A satellite receiver stands on a slim mast above a drone's electronics.

- At the foot, a folding knuckle has a bore 6.1 mm wide and 14 mm deep, for a bonded joint.
- At the top, the receiver's holder has a blind bore, 6.04 mm wide at its floor and 10 mm deep, also bonded. Its floor stands 137 mm above the knuckle's.
- Receiver and holder weigh up to 55 g together, with their mass centre about 8 mm above the mast's end.
- Knocks reach 10 g sideways.
- The receiver's lead runs outside, so nothing has to pass through.
- 150 a year. There is no carbon fibre to be had.

So light a load needs no metal. At 10 g, 55 g push with 5.4 N, about 131 mm above the knuckle's mouth: 0.71 N m. A 6 mm tube with a 1 mm wall has a section modulus of 17 mm³, so the stress is 42 MPa. Phenolic laminate breaks at 80 to 100 MPa, which leaves about a factor of two, and it has about half the density of aluminium.

The mast is plain tube, sawn to 137 mm. It fills both bores to their floors, so its length alone sets the receiver's height. Bonding holds both ends without a cross hole, which would weaken a 6 mm tube just where it bends most.

CAD program (build123d, mm):

```python
"""Front mast."""

import math
from build123d import *

MAST_D, MAST_LENGTHS = 6, {"Front mast": 137, "Rear mast": 127}
CUT = Mode.SUBTRACT
CENTRE = [(0, 0)]


def span(size):
    return size if isinstance(size, tuple) else (-size / 2, size / 2)


def raise_sketch(sketch, z, on, mode, draft=0):
    z0, z1 = span(z)
    base = on.offset(z0).location * sketch
    extrude(base, abs(z1 - z0), dir=on.z_dir * math.copysign(1, z1 - z0), taper=draft, mode=mode)


def discs(d, at, z, on=Plane.XY, mode=Mode.ADD):
    with BuildSketch() as face:
        with Locations(*at):
            Circle(d / 2)
    raise_sketch(face.sketch, z, on, mode)


def holes(d, at, z, on=Plane.XY):
    discs(d, at, z, on, CUT)


def tube(d, wall, length):
    """Plain tube along z."""
    discs(d, CENTRE, (0, length))
    holes(d - 2 * wall, CENTRE, (0, length))


with BuildPart() as part:
    tube(MAST_D, 1, MAST_LENGTHS["Front mast"])

result = part.part
```
